- Hangs under the cam plate of a tablet press, guides a lifting ram and holds the screw and motor that drive it.
- Datum: the cam plate's underside and the ram's axis. The plate has four M6 threads at ±20, ±45 mm.
- Ram: 29.95 mm, sliding; needs grease.
- Screw collar: 36 mm across with 0.5 mm chamfers, 8 thick, underside at -112. It needs 0.2 mm of end play.
- Under the collar sits a pressed-in bush, 38.04 mm outside, from -112 to -150.
- Motor adapter: a flat plate at -150, held by four M6 screws at ±20, ±45.
- An M8 guide screw at -35 and an M8x1 sensor at -94 both reach the ram from the outer side.
- Force: up to 10 kN along the axis, either way.
- 40 needed a year.

Two flanges and a barrel between them do the whole job. Grey iron suits the greased sliding bore and damps well, and sand casting needs no permanent mould for 40 pieces.

The piece is cast solid and lying down. The flanges, 76 x 112 x 12 mm, taper 1.5° both ways from the middle, so the pattern draws. The thin flanges freeze first by themselves, and a riser on the 56 mm barrel feeds it. No chills: they would turn the flanges' iron white, too hard to drill and tap.

Both bores are then turned: 30 mm for the ram, and 38 mm from below up to -103.8. The step between them is the collar's upper stop and gives the 0.2 mm of play. At 10 kN it bears about 40 MPa.

The upper flange has clearance holes, the lower one M6 threads. Three cross holes in one line take guide screw, grease nipple and sensor; the sensor's has a flat seat for its nut.

The model, in FreeCAD:

```python
"""Dosing housing."""

import math

import FreeCAD as App
import Part
from FreeCAD import Vector


def corners(x, y):
    return [(i * x, j * y) for i, j in ((1, 1), (-1, 1), (-1, -1), (1, -1))]


ADAPTER_SCREWS = corners(20, 45)
DOSING_H, DOSING_FLANGE, DOSING_RAM_D, DOSING_GUIDE_Z, DOSING_COLLAR_Z = 150, 12, 30, -35, -112
DOSING_COLLAR, DOSING_PLAY = 8, 0.2  # the screw's collar, and its end play; cam and punches keep it down on the bush
DOSING_SWITCH = (26, -94)
DOSING_GREASE_Z = -65
CLEAR = {3: 3.4, 4: 4.5, 5: 5.5, 6: 6.6, 8: 9, 10: 11, 12: 13.5, 16: 17.5}


def holes(d, start, end, at, axis="Z"):
    """Drills from start to end along an axis; at holds (x, y) for Z and (y, z) for X."""
    drills = []
    for u, v in at:
        if axis == "X":
            base, direction = Vector(start, u, v), Vector(1, 0, 0)
        else:
            base, direction = Vector(u, v, start), Vector(0, 0, 1)
        drills.append(Part.makeCylinder(d / 2, end - start, base, direction))
    return Part.makeCompound(drills)


def shape(points):
    """A closed outline; a third number rounds that corner."""
    flat = [Vector(p[0], p[1], 0) for p in points]
    bends = []  # the points where the outline enters and leaves each corner, with the arc's midpoint between
    for i, p in enumerate(points):
        corner = flat[i]
        if len(p) < 3:
            bends.append([corner])
            continue
        r = p[2]
        back = (flat[i - 1] - corner).normalize()
        ahead = (flat[(i + 1) % len(flat)] - corner).normalize()
        half = back.getAngle(ahead) / 2
        reach = r / math.tan(half)
        middle = corner + (back + ahead).normalize() * (r / math.sin(half) - r)
        bends.append([corner + back * reach, middle, corner + ahead * reach])

    edges = []
    for i, bend in enumerate(bends):
        if len(bend) == 3:
            edges.append(Part.Arc(*bend).toShape())
        edges.append(Part.makeLine(bend[-1], bends[(i + 1) % len(bends)][0]))
    return Part.Face(Part.Wire(edges))


def prism(points, start, end):
    face = shape(points).translated(Vector(0, 0, start))
    return face.extrude(Vector(0, 0, end - start))


def turned(profile):
    """Revolves an outline of (radius, z) about z."""
    face = shape(profile).rotated(Vector(0, 0, 0), Vector(1, 0, 0), 90)
    return face.revolve(Vector(0, 0, 0), Vector(0, 0, 1), 360)


def spool(barrel, seat, low, high):
    """A cast barrel between two flanges; the flanges' inner faces are turned down to the radius seat."""
    return [(0, low), (seat, low), (seat, low + 2.5), (barrel, low + 2.5, 5), (barrel, high - 2.5, 5), (seat, high - 2.5), (seat, high), (0, high)]


DOSING_PLAN = [(38, 55, 8), (0, 56), (-38, 55, 8), (-38, -55, 8), (0, -56), (38, -55, 8)]  # drafted both ways from x = 0
DOSING_SPOOL = (28, 36, DOSING_FLANGE - DOSING_H, -DOSING_FLANGE)

seat, level = DOSING_SWITCH

housing = turned(spool(*DOSING_SPOOL))
flanges = [prism(DOSING_PLAN, z, z + DOSING_FLANGE) for z in (-DOSING_FLANGE, -DOSING_H)]
housing = housing.multiFuse(flanges).removeSplitter()

# stepped bore with a lead-in at both ends
lead = 0.5
collar_r, ram_r = 38 / 2, DOSING_RAM_D / 2
shoulder = DOSING_COLLAR_Z + DOSING_COLLAR + DOSING_PLAY
bore = turned([
    (0, -DOSING_H),
    (collar_r + lead, -DOSING_H),
    (collar_r, -DOSING_H + lead),
    (collar_r, shoulder),
    (ram_r, shoulder),
    (ram_r, -lead),
    (ram_r + lead, 0),
    (0, 0),
])
housing = housing.cut(bore)

housing = housing.cut(holes(CLEAR[6], -DOSING_FLANGE, 0, ADAPTER_SCREWS))
housing = housing.cut(holes(6, -DOSING_H, DOSING_FLANGE - DOSING_H, ADAPTER_SCREWS))
housing = housing.cut(holes(8, 0, 30, [(0, DOSING_GUIDE_Z), (0, DOSING_GREASE_Z), (0, level)], "X"))  # M8, and twice M8x1
housing = housing.cut(holes(16, seat, 30, [(0, level)], "X"))

result = housing.removeSplitter()
Part.show(result)
```
